- Insulating brace between two rows of copper busbars in a 400 V, 800 A panel. One stands between the first and second row, the other between the second and third.
- Each row has four upright bars, 40 × 10 mm, at x = -120, -40, 40 and 120 from the brace's middle. The rows' middle planes are 90 mm apart.
- The next brace in the stack holds the other half of each bar's thickness.
- Three earthed M6 rods clamp the stack at x = -80, 0 and 80, square to the rows. Live copper needs 8 mm to them, through air and over surfaces.
- Along the bars there is room for 12 mm on each side of the brace's middle, between current transformers and switch terminals.
- Fault: 32 kA peak drives neighbouring bars apart with 2.2 kN/m. Over a 200 mm bar end, levered about its joint 32 mm from the brace, that is up to 1.4 kN a bar.
- Warm, dry air, 55 °C. 1,200 a year.

A strip on edge, notched like a comb on both long edges, spaces the two rows and keeps all eight bars apart.

- **Material:** GPO-3, a glass-polyester laminate that resists tracking and stays stiff beside warm copper. Sawn, notched and drilled, it needs no mould at 1,200 a year.
- **Height 90 mm:** this is the distance between the rows' middle planes. Each notch is 5 mm deep and takes half a bar, so neighbouring combs meet and enclose it.
- **Notches 40.4 mm wide:** 0.4 mm lets four bars drop in together, yet stops them soon in a fault.
- **Thickness 20 mm:** it leaves 2 mm on each side in the room along the bars. A bar's edge bears on two combs: 1,400 N / (2 × 5 × 20 mm²) = 7 MPa.
- **Holes 6.6 mm:** they run down the middle of the ribs, 16.5 mm from each notch, twice the insulation distance asked for. Drilling from both edges halves the 90 mm depth, so the drill wanders less.
- **Length 300 mm:** this leaves a 9.8 mm rib outside each end bar.

The part in build123d (millimetres):

```python
"""Bar spacer."""

from build123d import *

POLES, POLE_PITCH, FIRST_POLE = 4, 80, -205  # L1, L2, L3, N
POLE_XS = [FIRST_POLE + POLE_PITCH * i for i in range(POLES)]
SHELL_H = 35
DECK_ZS = (SHELL_H, 3 * SHELL_H)  # contact planes: mains behind, generator in front
BAR_W = 40
BAR_T = 10
LOAD_Z = -45  # middle of the load bars
SUPPORT_L = 300
SUPPORT_T = 20
SUPPORT_X = sum(POLE_XS) / POLES
SUPPORT_SCREW_XS = [x + POLE_PITCH / 2 for x in POLE_XS[:-1]]
MAINS_BAR_Z = DECK_ZS[0] + BAR_T
BAR_SPACER_H = MAINS_BAR_Z - LOAD_Z
NOTCH_W = BAR_W + 0.4
CLEAR = {3: 3.4, 4: 4.5, 5: 5.5, 6: 6.6, 8: 9, 10: 11}
ON = (Align.CENTER, Align.CENTER, Align.MIN)
CUT = Mode.SUBTRACT


def holes(d, places, plane=Plane.XY, reach=200):
    """Through holes in the open part, square to a plane."""
    with Locations(*[plane.location * Pos(x, y) for x, y in places]):
        Cylinder(d / 2, 2 * reach, mode=CUT)


height = BAR_SPACER_H
notched = [0, BAR_SPACER_H]

with BuildPart() as comb:
    Box(SUPPORT_L, SUPPORT_T, height, align=ON)
    with Locations(*[(x - SUPPORT_X, 0, z) for x in POLE_XS for z in notched]):
        Box(NOTCH_W, SUPPORT_T, BAR_T, mode=CUT)
    holes(CLEAR[6], [(x - SUPPORT_X, 0) for x in SUPPORT_SCREW_XS])

result = comb.part
```
